- The middle hub of a six-hub robot. It carries the socket of a detachable leg, which runs 4 mm outboard of the neighbouring legs.
- Datum: hub axis, with z = 0 on the drive flange and z pointing outward.
- The flange has a 6 mm pilot 1.2 mm high with an M2 screw head (1.6 mm) on it, a 3 mm peg 2 mm high at (10, 7), and M3 threads at (±15, 0).
- Outside sits a face plate 41 mm across with a spigot 36.6 mm across and 4.6 high, on a steel disc 0.6 thick. The plate's seat must lie at z = 15.
- The leg's head, 18.6 mm wide, slides in from the -y side at the spigot's level.
- Legs on the next hubs, 90 mm away, sweep 65 mm about their own axes.
- Loads: 8 N across the axis at z = 25, and 0.39 N·m of torque.
- Make 10 a year, for indoor use.

The neighbours' sweep leaves 90 - 65 = 25 mm of radius. A 41 mm drum uses 20.5 and keeps about 4.5 mm clear.

Its length of 15 mm puts the face plate where it is wanted. The outer 5.2 mm is a 37 mm recess that holds the steel disc and the spigot, inside a 2 mm rim. A gap 20 mm wide in the rim lets the leg's head slide through.

The floor under the recess is 9.8 mm thick. Two 3.4 mm holes pass the face plate's long screws to the drive flange, so one pair of screws clamps plate, disc and drum together. A 6.3 mm bore, 3.3 mm deep, fits the pilot and clears the screw head. The peg's slot points to the axis, so it sets the angle without fighting the pilot.

PLA, printed with the axis upright and the recess on top, needs no supports. The load is small and the section thick, so 20% fill saves weight.

The part in FreeCAD (millimetres):

```python
"""Drum."""

import math
import FreeCAD as App
import Part
from FreeCAD import Vector

DRUM_D, DRUM_L, DRUM_RECESS_D = 41, 15, 37
HUB_KEY, HUB_KEY_D, HUB_KEY_H = (10, 7), 3, 2  # the flange's peg: the drum goes on the drive flange one way only
HUB_KEY_SLOT = 4.6  # the key's slot points to the axis, so that the pilot alone centres the hub
SPIGOT_H = 4.6
TARGET_T = 0.6
PLATE_SCREW_X = 15
POCKET_W = 20
RECESS_H = SPIGOT_H + TARGET_T
GAP = 0.2  # between printed pieces that are pushed together
PILOT_D = 6
PILOT_H = 1.2
M2_HEAD_H = 1.8
M3_CLEAR = 3.4


def both_sides(*points):
    return [(side * x, y) for x, y in points for side in (1, -1)]


def slot_overall(length, width, height):
    r = width / 2
    x = length / 2 - r
    edges = [
        Part.LineSegment(Vector(-x, -r, 0), Vector(x, -r, 0)).toShape(),
        Part.Arc(Vector(x, -r, 0), Vector(x + r, 0, 0), Vector(x, r, 0)).toShape(),
        Part.LineSegment(Vector(x, r, 0), Vector(-x, r, 0)).toShape(),
        Part.Arc(Vector(-x, r, 0), Vector(-x - r, 0, 0), Vector(-x, -r, 0)).toShape(),
    ]
    return Part.Face(Part.Wire(edges)).extrude(Vector(0, 0, height))


def hub_housing(outline, length, recess_d, open_rim):
    floor = length - RECESS_H
    points = [(0, 0), *outline, (recess_d / 2 + 0.4, length), (recess_d / 2, length - 0.4), (recess_d / 2, floor), (0, floor), (0, 0)]
    profile = Part.Face(Part.makePolygon([Vector(x, 0, z) for x, z in points]))
    housing = profile.revolve(Vector(0, 0, 0), Vector(0, 0, 1), 360)
    if open_rim:
        housing = housing.cut(Part.makeBox(POCKET_W, recess_d, RECESS_H, Vector(-POCKET_W / 2, -recess_d, floor)))
    for x, y in both_sides((PLATE_SCREW_X, 0)):
        housing = housing.cut(Part.makeCylinder(M3_CLEAR / 2, floor, Vector(x, y, 0)))
    housing = housing.cut(Part.makeCylinder(PILOT_D / 2 + 0.15, PILOT_H + M2_HEAD_H + 0.3))
    key_slot = slot_overall(HUB_KEY_SLOT, HUB_KEY_D + 2 * GAP, HUB_KEY_H + 0.5)
    key_slot.Placement = App.Placement(
        Vector(*HUB_KEY, 0),
        App.Rotation(Vector(0, 0, 1), math.degrees(math.atan2(HUB_KEY[1], HUB_KEY[0]))),
    )
    return housing.cut(key_slot).removeSplitter()


r = DRUM_D / 2

result = hub_housing([(r - 0.4, 0), (r, 0.4), (r, DRUM_L - 0.3), (r - 0.3, DRUM_L)], DRUM_L, DRUM_RECESS_D, open_rim=True)
Part.show(result)
```
